Datum for this part is a camera's tilt axis: x forward, z up, y outward. It hangs one side of the camera's floor from the tilt bearing's shaft, and must fit between the camera, which can come out to y = 65, and the shaft's flange face at y = 74.

The shaft has a 28 mm pilot 2 mm high, six M4 threads on a 41 mm circle (the first straight ahead), and a 3 mm dowel on that circle, 30 degrees above forward. The floor, with three 2 mm packers on it, comes up against z = -43 with M4 screws at x = -37, -11 and 15, and is guided by a 4 mm dowel at x = 2. A 1.8 mm video cable leaves the shaft's centre toward the upper rear. It comes from a rotary joint 26 mm across, which stands 5.5 mm out of the pilot. Two safety wires end on one M4 screw above the axis.

It carries half of 7 kg at 3 g, in rain. Build 12 a year.

Nine millimetres between camera and flange leave room for a flat plate and nothing standing out of it. I mill it from 6061, 8 mm thick, which leaves 1 mm to the camera.

The M4 heads are 4 mm high, so they sit in counterbores 4.5 mm deep. The video cable lies in a groove 8 mm wide and 4.5 deep that runs from the centre at 150 degrees, between two screws. The plate keeps 3.5 mm under both.

The top is an arc of 35 mm radius round the screw circle, and the bottom edge runs from x = -45 to 25 to cover the floor's screws. Their M4 threads and the dowel's hole go into that edge, drilled in a jig so that they line up with the floor. One more M4 thread in the crown takes the safety wires.

The part in FreeCAD (millimetres):

```python
"""Cradle side, drawn flat on the shaft's flange face: x forward, y up, z toward the camera. The video cable lies in the groove."""

import math
import FreeCAD as App
import Part
from FreeCAD import Vector

THREAD = {2.5: (0.45, 2.9, 4.5, 2), 3: (0.5, 3.4, 5.5, 2.5), 4: (0.7, 4.5, 7, 3), 5: (0.8, 5.5, 8.5, 4), 8: (1.25, 9, 13, 6)}
FLANGE_R = 20.5
FLANGE_ANGLES = range(0, 360, 60)
DOWEL_ANGLE = 150
PILOT_D = 28
CAMERA_Z = 14
FLOOR_X = (-70, 25)
FLOOR_TOP = -63
PACKER = (64, 10, 2)
PACKERS_OVER = 3
SILL_Z = FLOOR_TOP + CAMERA_Z + PACKERS_OVER * PACKER[2]
SIDE_T = 8
SIDE_R = 35
SIDE_BACK = -45
SIDE_GROOVE = (8, 4.5)
GROOVE_ANGLE = 150
SILL_SCREWS, SILL_DOWEL, SILL_DEEP, SINK_D, SINK = (-37, -11, 15), 2, 8, 8, 4.5
UP, DOWN = Vector(0, 1, 0), Vector(0, -1, 0)
INTO_FACE = Vector(0, 0, -1)


def polar(r, *angles):
    return [Vector(r * math.cos(math.radians(a)), r * math.sin(math.radians(a)), 0) for a in angles]


def at(points, z):
    return [Vector(p.x, p.y, z) for p in points]


def bore(shape, places, d, depth, way=INTO_FACE):
    for place in places:
        shape = shape.cut(Part.makeCylinder(d / 2, depth, place, way))
    return shape


def clear(shape, places, m, depth):
    return bore(shape, places, THREAD[m][1], depth)


def tapped(shape, places, m, depth, way):
    """Blind threads, with the tap drill's run-out under them."""
    shape = bore(shape, places, m, depth, way)
    return bore(shape, places, m - THREAD[m][0], depth + 1.6 * THREAD[m][0], way)


FLANGE_HOLES = polar(FLANGE_R, *FLANGE_ANGLES)
SIDE_DOWEL = polar(FLANGE_R, 180 - DOWEL_ANGLE)


def on_sill(z, *xs):
    return [Vector(x, SILL_Z, z) for x in xs]


def sill_holes(shape, z):
    shape = tapped(shape, on_sill(z, *SILL_SCREWS), 4, SILL_DEEP, UP)
    return bore(shape, on_sill(z, SILL_DOWEL), 4, SILL_DEEP, UP)


SIDE_CROWN = Vector(0, SIDE_R, SIDE_T / 2)

back, crown, front = polar(SIDE_R, 171, 90, -9)
corners = [back, Vector(SIDE_BACK, SILL_Z, 0), Vector(FLOOR_X[1], SILL_Z, 0), front]
edges = [Part.LineSegment(a, b).toShape() for a, b in zip(corners, corners[1:])]
edges.append(Part.Arc(front, crown, back).toShape())
part = Part.Face(Part.Wire(edges)).extrude(Vector(0, 0, SIDE_T))

part = bore(part, [Vector(0, 0, SIDE_T)], PILOT_D, SIDE_T)
part = clear(part, at(FLANGE_HOLES, SIDE_T), 4, SIDE_T)
part = bore(part, at(FLANGE_HOLES, SIDE_T), SINK_D, SINK)
part = bore(part, at(SIDE_DOWEL, SIDE_T), 3.02, SIDE_T)

groove = Part.makeBox(2 * SIDE_R, *SIDE_GROOVE, Vector(0, -SIDE_GROOVE[0] / 2, SIDE_T - SIDE_GROOVE[1]))
groove.rotate(Vector(0, 0, 0), Vector(0, 0, 1), GROOVE_ANGLE)
part = part.cut(groove)

part = sill_holes(part, SIDE_T / 2)
part = tapped(part, [SIDE_CROWN], 4, 10, DOWN)

result = part.removeSplitter()
Part.show(result)
```
